Cooling for a laser welding head: stray light warms its aluminium body by 20 W or a little more, and two of these parts on one side face carry the heat off.

- Each has a flat area 56 wide and at least 31 high on the body, with two M3 threads near its middle, 15 apart, one above the other.
- Water comes at 4 bar in 4 mm tube, through push-in fittings with M5 threads, 8 mm across and with threads 4 long. Inlet and outlet must be on the same edge, since one side of the area is blocked by another part.
- It may stand 15 mm off the face.
- Water must not reach the screws.
- It sits in spatter and fume.

Number needed: 600 a year.

At 20 W very little water is enough: 0.5 litres a minute warms by 20 / (4,186 x 0.0083) = 0.6 K. So one simple passage does, and the flat contact with the body matters more.

The block is 44 x 24 x 12, milled from 6061 and anodised. It needs no lid or gasket, because its passage is drilled: two 4 mm holes go down from the top edge, 24 apart, and a third from the end joins them. All three mouths are threaded M5. Two take the fittings, and a set screw closes the third. It goes in with thread sealant, since a parallel thread alone would leak at 4 bar.

The M3 screws pass above and below the cross hole. Their counterbores leave 2.25 mm of metal to the water, and 4 mm under the heads. One long outer edge has a 7 mm chamfer.

The model, in OpenSCAD:

```openscad
// Water block.

$fn = 96;

CLEAR = 3.4;
COUNTERBORE = 6.5;
WATER_BLOCK = [44, 24, 12];
WATER_CHAMFER = 7;
WATER_PORTS = 24;
WATER_WAY = 4;
FITTING = [8, 14, 5, 4];  // push-in fitting: body, height, thread, its length
THREAD_DEPTH = 8;
BOLT_GRIP = 4;
BOLT_SIDE = 7.5;
eps = 0.01;

wide = WATER_BLOCK[0];
high = WATER_BLOCK[1];
thick = WATER_BLOCK[2];

module rod(d, low, high) {
    translate([0, 0, low])
        cylinder(d = d, h = high - low);
}

// Clearance hole with a counterbore, the head resting at z = 0.
module through(grip, sink) {
    rod(CLEAR, -grip - eps, eps);
    rod(COUNTERBORE, 0, sink);
}

// Waterway with a threaded mouth at z = 0.
module port(depth) {
    rod(WATER_WAY, -depth, eps);
    rod(FITTING[2], -THREAD_DEPTH - eps, eps);
}

module body() {
    rotate([90, 0, 90])
        linear_extrude(wide, center = true)
            polygon([
                [-high / 2, 0],
                [high / 2, 0],
                [high / 2, thick],
                [-high / 2 + WATER_CHAMFER, thick],
                [-high / 2, thick - WATER_CHAMFER]
            ]);
}

difference() {
    body();

    // fittings
    for (side = [-1, 1])
        translate([side * WATER_PORTS / 2, high / 2, thick / 2])
            rotate([-90, 0, 0])
                port(high / 2 + 1);

    // plug
    translate([-wide / 2, 0, thick / 2])
        rotate([0, -90, 0])
            port((wide + WATER_PORTS) / 2 + 1);

    // bolts
    for (side = [-1, 1])
        translate([0, side * BOLT_SIDE, BOLT_GRIP])
            through(BOLT_GRIP, thick);
}
```
